- Right wall of a spraying robot's tub; it carries two wheels, a drive motor and a chain idler. 50 a year.
- Datum: ground, midway between the axles; aft and up positive, in mm.
- Axle units: 72 pilots at (-425, 190) and (425, 190), each on a 10 thick pad on the outer face.
- Motor: M10 bolts at (-252, 292), (-343, 296) and (-287, 156), to slide 12 fore and aft.
- Idler: M10 bolt at 305 aft, to slide from 190 to 250 up.
- Battery tray: M8 bolts 122 up, at -180, -120, 120 and 180.
- M6 screws from outside: 326 up at 60, 330 and 620; 222 up at 630, 665 and 700.
- Joins a floor at 110, a rail from 310 to 350 on the inner face, and a front wall from (-565, 190) down to (-500, 110). The rail has a 14 mm hole behind each of the three screws at 326, as room for what holds them.
- Towing from either end with a strap or shackle, 1,350 N. Outdoors, wet.

Both axles, the motor and the idler hang on this wall, so I cut it from one flat plate: 4 mm S235, lasered in one go and welded into the frame.

The axle openings are 76 mm, 2 mm wider all round than the 72 mm pilots; the pads do the locating. The three motor slots are 11 mm wide with 12 mm of travel. The idler's slot is upright, with 60 mm.

Four millimetres hold only about four M6 threads, so the six screw points are 9 mm holes for flush rivet nuts, drilled and countersunk afterwards. The tray's bolts pass plain 9 mm holes.

The outline follows the sloping front wall, then grows an ear at each end: 26 mm radius round a 26 mm hole. Square edges would leave 2 x 13 x 4 = 104 mm² beside the hole, but they can cut a strap under load. So both edges of each hole are milled to a 2 mm radius after lasering; that leaves 101 mm², and a pull of 1,350 N makes 13 MPa. A strap thicker than 2 mm, or one pulled sideways over the ear's square rim, goes on a shackle. Powder coating with the frame keeps rust off.

CAD program (FreeCAD, mm):

```python
"""Right side plate, drawn flat: x runs aft, y up from the ground, and z outward from the inner face."""

import FreeCAD as App
import Part
from FreeCAD import Vector
from math import acos, atan2, cos, dist, pi, sin

CLEAR = {2: 2.4, 3: 3.4, 4: 4.5, 5: 5.5, 6: 6.6, 8: 9, 10: 11}
RIVET_NUT_D = 9
RIVET_NUT_HEAD = 10
SIDES = (1, -1)  # right, left
TYRE_D = 380
WHEELBASE = 850
AXLE_Y, AXLE_Z = WHEELBASE / 2, TYRE_D / 2
FRAME_FRONT = -565
FRAME_TAIL = 720
PLATE_T = 4
FLOOR_Z = 110
SIDE_TOP = 343
CHIN_Y, CHIN_Z, LIP_Y = -500, 190, -465
TUBE = 40
TAIL_TUBE_Y = FRAME_TAIL - TUBE / 2
STRAP_Y = 150
CRADLE_SCREW_YS = (60, 330, 620)
CRADLE_SCREW_Z = 326
TOW_EYE_R, TOW_HOLE = 26, 26  # an ear at each end of both side plates, for towing and lashing
TOW_EYES = [(y, FLOOR_Z + TOW_EYE_R) for y in (-556, 748)]
TOW_ROUND = PLATE_T / 2 - 0.01  # radius 2 on both edges of a towing hole, for the strap; drawn a hair less, so that the two don't meet
PAD_PILOT = 72
TRAY_BOLT_Y = 30
TRAY_BOLT_Z = 122
WING_Z = 222
WING_SCREW_YS = (630, 665, 700)
MOTOR_Y = -307
MOTOR_Z = 236
MOTOR_POSTS = [(55, 56), (-36, 60), (20, -80)]
MOTOR_SLOT = 12
JOCKEY_AT = (305, 214)
JOCKEY_TRAVEL = (-24, 36)  # from where it stands with a new chain: up it frees 1.4 links to close the chain, and down it takes up as many; then the chain is shortened by two


def extruded(edges):
    return Part.Face(Part.Wire(edges)).extrude(Vector(0, 0, PLATE_T))


def wrap(circles):
    """The plate inside a band that goes round circles (x, y, r), listed anticlockwise."""
    pairs = list(zip(circles, circles[1:] + circles[:1]))
    normals = [atan2(b[1] - a[1], b[0] - a[0]) - acos((a[2] - b[2]) / dist(a[:2], b[:2])) for a, b in pairs]

    def touch(c, angle):
        return Vector(c[0] + c[2] * cos(angle), c[1] + c[2] * sin(angle), 0)

    edges = []
    for k, (a, b) in enumerate(pairs):
        if a[2]:
            start = normals[k - 1]
            sweep = (normals[k] - start) % (2 * pi)
            edges.append(Part.Arc(touch(a, start), touch(a, start + sweep / 2), touch(a, normals[k])).toShape())
        edges.append(Part.LineSegment(touch(a, normals[k]), touch(b, normals[k])).toShape())
    return extruded(edges)


def hole(x, y, d):
    return Part.makeCylinder(d / 2, PLATE_T + 2, Vector(x, y, -1))


SIDE_RIVETS = [(y, CRADLE_SCREW_Z) for y in CRADLE_SCREW_YS] + [(y, WING_Z) for y in WING_SCREW_YS]
TRAY_BOLT_YS = [e * STRAP_Y + s * TRAY_BOLT_Y for e in SIDES for s in SIDES]

corners = [(FRAME_FRONT, SIDE_TOP), (FRAME_FRONT, CHIN_Z), (CHIN_Y, FLOOR_Z), (FRAME_TAIL, FLOOR_Z), (FRAME_TAIL, SIDE_TOP)]
part = extruded(Part.makePolygon([Vector(x, y, 0) for x, y in corners + corners[:1]]).Edges)
part = part.fuse([
    wrap([(*TOW_EYES[0], TOW_EYE_R), (LIP_Y, FLOOR_Z, 0), (FRAME_FRONT + PLATE_T, CHIN_Z + TUBE / 2, 0)]),
    wrap([(TAIL_TUBE_Y, FLOOR_Z, 0), (*TOW_EYES[1], TOW_EYE_R), (TAIL_TUBE_Y, CHIN_Z + TUBE / 2, 0)]),
]).removeSplitter()

# The two top corners
top_corners = [e for e in part.Edges if e.BoundBox.ZLength > PLATE_T / 2 and abs(e.CenterOfMass.y - SIDE_TOP) < 0.01]
part = part.makeFillet(3, top_corners)

# Towing holes
part = part.cut([hole(x, y, TOW_HOLE) for x, y in TOW_EYES])
rims = [e for e in part.Edges if isinstance(e.Curve, Part.Circle) and abs(e.Curve.Radius - TOW_HOLE / 2) < 0.01]
part = part.makeFillet(TOW_ROUND, rims)

# Axle pads, motor posts and jockey
cutters = [hole(x, AXLE_Z, PAD_PILOT + 4) for x in (-AXLE_Y, AXLE_Y)]
for y, z in MOTOR_POSTS:
    cutters.append(wrap([(MOTOR_Y + y + s * MOTOR_SLOT / 2, MOTOR_Z + z, CLEAR[10] / 2) for s in (-1, 1)]))
cutters.append(wrap([(JOCKEY_AT[0], JOCKEY_AT[1] + travel, CLEAR[10] / 2) for travel in JOCKEY_TRAVEL]))

# Rivet nuts, countersunk from the plate's outer face, and tray bolts
sink = (RIVET_NUT_HEAD - RIVET_NUT_D) / 2
for y, z in SIDE_RIVETS:
    cutters.append(hole(y, z, RIVET_NUT_D))
    cutters.append(Part.makeCone(RIVET_NUT_D / 2, RIVET_NUT_HEAD / 2, sink, Vector(y, z, PLATE_T - sink)))
cutters += [hole(y, TRAY_BOLT_Z, CLEAR[8]) for y in TRAY_BOLT_YS]

result = part.cut(cutters)
Part.show(result)
```
